- Lines one side of the window tunnel in a vacuum oven's hollow door, so that the user sees a clean frame and not the door's inside. All four sides should use the same part.
- Datum: the front face of the door's inner panel, a 0.6 mm steel sheet with an opening 198 mm square. This part is fixed to that face and must not narrow the opening.
- A clear plastic shield, 220 mm square, closes the tunnel's front. Its rear face lies 45.4 mm from the datum.
- Room: a cross member stands 29 mm outward of the opening's edge.
- No load but handling. It lies outside the vacuum.
- 1600 a year.

A plain angle of 0.6 mm DC01 does this, laser cut and folded once. It matches the panel's sheet, so the two spot weld easily and are powder coated black together.

The long leg is 45.4 mm deep and just meets the shield, which leaves no slit to look through. It lies outside the opening's edge, so the full 198 mm stays clear. The other leg stands 14 mm outward against the panel for the spot welds, with 15 mm left before the cross member.

The ends let one part serve all four sides. Each angle starts 0.2 mm short of one corner and runs 0.6 mm, one sheet thickness, past the other: 198.4 mm in all. Set round the window like a pinwheel, each covers the end of the next. Mitred ends would need more exact cutting to close as well.

The part in OpenSCAD (millimetres):

```openscad
// Reveal. The top one of the four black angles that line the window.

$fn = 96;

SKIN_T = 1;
DOOR_Y = -56;
DOOR_GAP = 5;
DOOR_IN = DOOR_Y + SKIN_T;
INNER_PANEL_T = 0.6;
INNER_PANEL_Y = -DOOR_GAP - INNER_PANEL_T;
REVEAL = 198;
SHIELD_T = 3;
TAPE_T = 1;

t = INNER_PANEL_T;
edge = REVEAL / 2;
deep = INNER_PANEL_Y - DOOR_IN - TAPE_T - SHIELD_T;

// Points of a quarter arc about c, from angle a to angle b.
function arc(c, r, a, b) =
    let (n = $fn / 4)
    [for (i = [0:n]) let (w = a + (b - a) * i / n) c + r * [cos(w), sin(w)]];

// Section of a folded sheet: one leg of length a along -x, one of height b along y,
// with the outer faces on the axes and inside radius r.
module bent(a, b, t, r) {
    c = [-r - t, r + t];
    polygon(concat(
        [[-a, 0]],
        arc(c, r + t, -90, 0),
        [[0, b], [-t, b]],
        arc(c, r, 0, -90),
        [[-a, t]]
    ));
}

translate([0.2 - edge, 0, edge])
    rotate([90, 0, 90])
        linear_extrude(REVEAL + t - 0.2)
            bent(deep, 14, t, t);
```
